- Inset that closes the top of a serving robot's head.
- Datum: robot's vertical axis, at the top of the head's level frame sheet; x rearward, z up.
- White shell round its sides and back: its top slopes up rearward at 11 degrees from x = 122, z = 35. Its opening is about 410 mm wide, ends near x = 226, and narrows downward at 17 degrees, measured from square to the slope (from the vertical, 6 degrees at the back).
- Black face cover in front: its top lies on the same slope and ends at x = 121.5.
- The shell's four tongues, 2.5 mm thick, lie on the frame. M4 screws pass through them into the frame at (152, ±168) and (188, ±112).
- A camera looks straight up at ceiling markers from (176, 75). Its barrel is 14 mm across and ends at z = 5. It needs a clear view 35 degrees to every side. Two M3 screws hold it from above, at (176, 62) and (176, 88); their heads stand 2.4 mm above the frame.
- Seen by standing guests; wiped with a cloth.
- 2,000 a year.

A lid along the slope would put the camera under a tilted surface and the screws at an angle. I make a bowl instead, with a level floor at z = 5. The screws stand upright there, and the camera's barrel ends flush with the floor. The floor is 2.5 mm thick and rests on the shell's tongues, so the four screws clamp cover, shell and frame together. It clears the heads of the camera's two screws by only 0.1 mm, and a moulded floor this wide can warp by more. So its underside must still get a pocket over each head, 7 mm across and 0.5 mm deep: that makes the gap 0.6 mm and leaves 2 mm of floor.

The walls follow the opening's 17 degrees with 0.3 mm of clearance, which centres the bowl as it drops in. The same slope frees it from its mould. They rise about 27 mm in front and 47 mm at the back, and the rear rim cuts into the camera's view only beyond about 40 degrees. The rim lies 3 mm below the white edge, where small errors of fit don't show. Injection-moulded PC-ABS gives a surface that bears wiping.

The model, in FreeCAD:

```python
"""Top cover. Here z = 0 is the ground under the robot; the brief's datum, the top of the frame sheet, is at z = FRAME_Z."""

import math
import FreeCAD as App
import Part
from FreeCAD import Vector

WALL = 3  # white shell
THIN = 2.5  # black covers
FAR = 300  # beyond the part on every side
CREST_X = 122
CREST_Z = 1214
TOP_SLOPE = 11
BOWL_PLAN, BOWL_DRAFT = (228, 205, 91, 4000, 1000), 17
BOWL_X, BOWL_Z, TOP_CAMERA_Y = 176, 1184, 75  # the floor of the bowl in the head's top
ROOF = App.Placement(Vector(CREST_X, 0, CREST_Z), App.Rotation(Vector(0, 1, 0), -TOP_SLOPE))
HEAD_SCREWS = [(152, -168), (152, 168), (188, -112), (188, 112)]
FRAME_Z = 1179


def slope(degrees):
    return math.tan(math.radians(degrees))


def corner_centre(plan):
    """The centre of the corner arc that is tangent to the side arc and the end arc."""
    a, b, r, side_r, end_r = plan
    side, end = Vector(0, b - side_r, 0), Vector(a - end_r, 0, 0)
    way, apart = (end - side).normalize(), (end - side).Length
    along = ((side_r - r) ** 2 - (end_r - r) ** 2 + apart ** 2) / (2 * apart)
    return side + way * along + Vector(way.y, -way.x, 0) * math.sqrt((side_r - r) ** 2 - along ** 2)


def plan_wire(inset, z):
    """A plan of eight tangent arcs, drawn in by inset."""
    centre = corner_centre(BOWL_PLAN)
    a, b, r, side_r, end_r = (size - inset for size in BOWL_PLAN)
    p = centre + (centre - Vector(0, b - side_r, 0)).normalize() * r
    q = centre + (centre - Vector(a - end_r, 0, 0)).normalize() * r
    m = centre + (p + q - centre * 2).normalize() * r
    # ends and middles of the arcs in turn
    points = [Vector(x, y, z) for x, y in (
        (q.x, -q.y), (a, 0), (q.x, q.y), (m.x, m.y),
        (p.x, p.y), (0, b), (-p.x, p.y), (-m.x, m.y),
        (-q.x, q.y), (-a, 0), (-q.x, -q.y), (-m.x, -m.y),
        (-p.x, -p.y), (0, -b), (p.x, -p.y), (m.x, -m.y),
    )]
    return Part.Wire([Part.Arc(points[k], points[k + 1], points[(k + 2) % 16]).toShape() for k in range(0, 16, 2)])


def rectangle(inset, z):
    """A rectangle from just before the crest to far behind it, drawn in by inset."""
    x1, x2, y = -2 + inset, FAR - 2 - inset, FAR - inset
    corners = [Vector(x1, -y, z), Vector(x2, -y, z), Vector(x2, y, z), Vector(x1, y, z)]
    return Part.makePolygon(corners + corners[:1])


def drafted(outline, start, end, draft, inset):
    """An outline, drawn from start to end along z and narrowing by the draft on the way."""
    narrow = inset + abs(end - start) * slope(draft)
    return Part.makeLoft([outline(inset, start), outline(narrow, end)], True, True)


def roof_slab(sink, start):
    """All that lies above a plane, sink under the head's sloping top, from start behind the crest."""
    slab = Part.makeBox(FAR, 2 * FAR, 60, Vector(start, -FAR, -sink))
    return slab.transformed(ROOF.toMatrix())


def bowl(inset, floor):
    """The hollow behind the crest, down to a level floor."""
    above = Part.makeBox(2 * FAR, 4 * FAR, FAR, Vector(CREST_X - 40, -2 * FAR, floor))
    dishes = []
    for walls in (
        drafted(plan_wire, 1, -120, BOWL_DRAFT, inset).translated(Vector(-CREST_X, 0, 0)),
        drafted(rectangle, 2, -121, BOWL_DRAFT, inset),
    ):
        dish = walls.transformed(ROOF.toMatrix()).common(above).Solids[0]
        edges = [
            e for e in dish.Edges
            if e.BoundBox.ZMax < floor + 0.1
            and CREST_X - 30 < e.CenterOfMass.x < FAR
            and abs(e.CenterOfMass.y) < 220
        ]
        dishes.append(dish.makeFillet(2 * THIN - inset, edges))
    return dishes[0].common(dishes[1])


def top_cover():
    """A black bowl whose rim lies just under the white one."""
    cover = bowl(0, BOWL_Z - THIN)
    cover = cover.cut(roof_slab(WALL, -20))
    cover = cover.cut(bowl(THIN, BOWL_Z))
    holes = [(BOWL_X, TOP_CAMERA_Y, 15)] + [(x, y, 4.5) for x, y in HEAD_SCREWS]  # ceiling camera, screws
    for x, y, d in holes:
        cover = cover.cut(Part.makeCylinder(d / 2, 8, Vector(x, y, BOWL_Z - 4)))
    return cover


result = top_cover()
Part.show(result)
```
